The open back of a truck's cab shows two optical drives, one above the other. A bar across the cab is to hide the gap between them. Depth is measured back from the drives' front faces, height from the bar's two fixing points.

- Fixings: M4 anchors 120 mm each side of the centre line. Flat seats reach from 96 to 128 mm, at depth 16.8 mm.
- The gap runs from 3.2 mm below to 2.5 mm above.
- The lower tray slides out with its top 10 mm below. The upper drive's eject button begins 10.5 mm above.
- A 120 mm disc rises from the open lower tray. Its edge comes to depth 2.0 mm, and to 87 mm from the centre line.
- It carries only its own weight and is in plain view. Ten a year.

A straight bar between the seats would lie at depth 17 mm, right across the disc's path. The middle has to come forward into the 2 mm between the drives' faces and the disc, which only a thin strip can do.

I use 1.21 mm 5052, laser-cut, bent four times, brushed and black anodised. The middle lies from depth 0.2 to 1.4 mm and leaves the disc 0.6 mm. The strip is 16 mm high: it covers the gap, stays 2 mm above the lower tray and 2.5 mm below the eject button.

The cranks stand 94.5 mm from the centre, 1.5 mm inside the seats and about 6 mm outside the disc. From there the ends run out to 128 mm on the seats, each with a 4.5 mm hole. The two outer bends are made first, while the strip still lies flat on the brake.

The model, in CadQuery:

```python
"""Back bar. Its middle lies across the gap between the two bezels, clear of the discs and the eject buttons.

z runs back from the front of the middle, which is at depth 0.2 mm; y = 0 is the height of the fixings.
"""

import cadquery as cq

RAIL = 16
MID = RAIL / 2
M4_HOLE = 4.5
SHEET = 1.21
JOINT_PLAY = 0.2
HALF = 128
X_SLOT = HALF - MID
CAB_BACK = 282
TIE_Y = (106, 152, 214)
BACK_CRANK_X = 94.5  # the back bar is cranked forward to the drives' bezels
BEZEL = 5
DRIVE_HOLE_Y = 47.4
DRIVE_HOLE_PITCH = 79.2
HANGER_Y = (TIE_Y[2] - DRIVE_HOLE_PITCH, TIE_Y[2])
BEZEL_Y = HANGER_Y[1] + DRIVE_HOLE_Y

BACK_BAR_Y = BEZEL_Y + BEZEL + JOINT_PLAY
BACK_CRANK = CAB_BACK + SHEET - BACK_BAR_Y

BEND_IN = SHEET
BEND_OUT = BEND_IN + SHEET

result = (
    cq.Workplane("XZ")
    .moveTo(0, 0)
    .lineTo(-BACK_CRANK_X + BEND_OUT, 0)
    .tangentArcPoint((-BEND_OUT, BEND_OUT))
    .lineTo(-BACK_CRANK_X, BACK_CRANK - BEND_IN)
    .tangentArcPoint((-BEND_IN, BEND_IN))
    .lineTo(-HALF, BACK_CRANK)
    .lineTo(-HALF, BACK_CRANK + SHEET)
    .lineTo(-BACK_CRANK_X + SHEET - BEND_OUT, BACK_CRANK + SHEET)
    .tangentArcPoint((BEND_OUT, -BEND_OUT))
    .lineTo(-BACK_CRANK_X + SHEET, SHEET + BEND_IN)
    .tangentArcPoint((BEND_IN, -BEND_IN))
    .lineTo(0, SHEET)
    .close()
    .extrude(RAIL / 2, both=True)
    .copyWorkplane(cq.Workplane("XY", origin=(0, 0, BACK_CRANK + SHEET)))
    .pushPoints([(-X_SLOT, 0)])
    .hole(M4_HOLE, SHEET)
    .mirror("YZ", union=True)
)
```
